When a large saxophone key opens, its cup lands on a felt pad under a wire guard. The felt needs a seat on the wire.

- The guard's rail is brass wire, 3.2 mm in diameter. Its underside is 7 mm above the open cup.
- The felt is a disc, 8 mm in diameter and 5 mm thick. It is glued in last and replaced when it packs down.
- The seat must hold the felt square to the cup and back up its whole face.
- The cup strikes with a few newtons, thousands of times a day.
- The seat is soldered to the rail before plating.
- There are four on an instrument, so 2,400 a year.

Of the 7 mm under the rail the felt takes 5, which leaves 2 mm for the holder. It is a small button with a flat face 9 mm across, so the 8 mm felt is backed right to its edge with 0.5 mm to spare all round.

The rim is 0.8 mm thick. Behind it the button tapers to a flat 4.4 mm across, a little wider than the 3.2 mm wire, so solder can form a fillet on both sides. 

It is turned from C360 brass bar in one chucking and parted off, then silver plated with the guard. The face is plain, so an old felt can be scraped off and a new one glued on.

The part in OpenSCAD (millimetres):

```openscad
// Felt holder. The felt is glued to the face at z = 0; the small flat at z = 2 is soldered under the guard's rail.

$fn = 96;

SHOE_D = 9;
SHOE_HIGH = 2;

rotate_extrude()
    polygon([[0, 0], [SHOE_D / 2, 0], [SHOE_D / 2, 0.8], [2.2, SHOE_HIGH], [0, SHOE_HIGH]]);
```
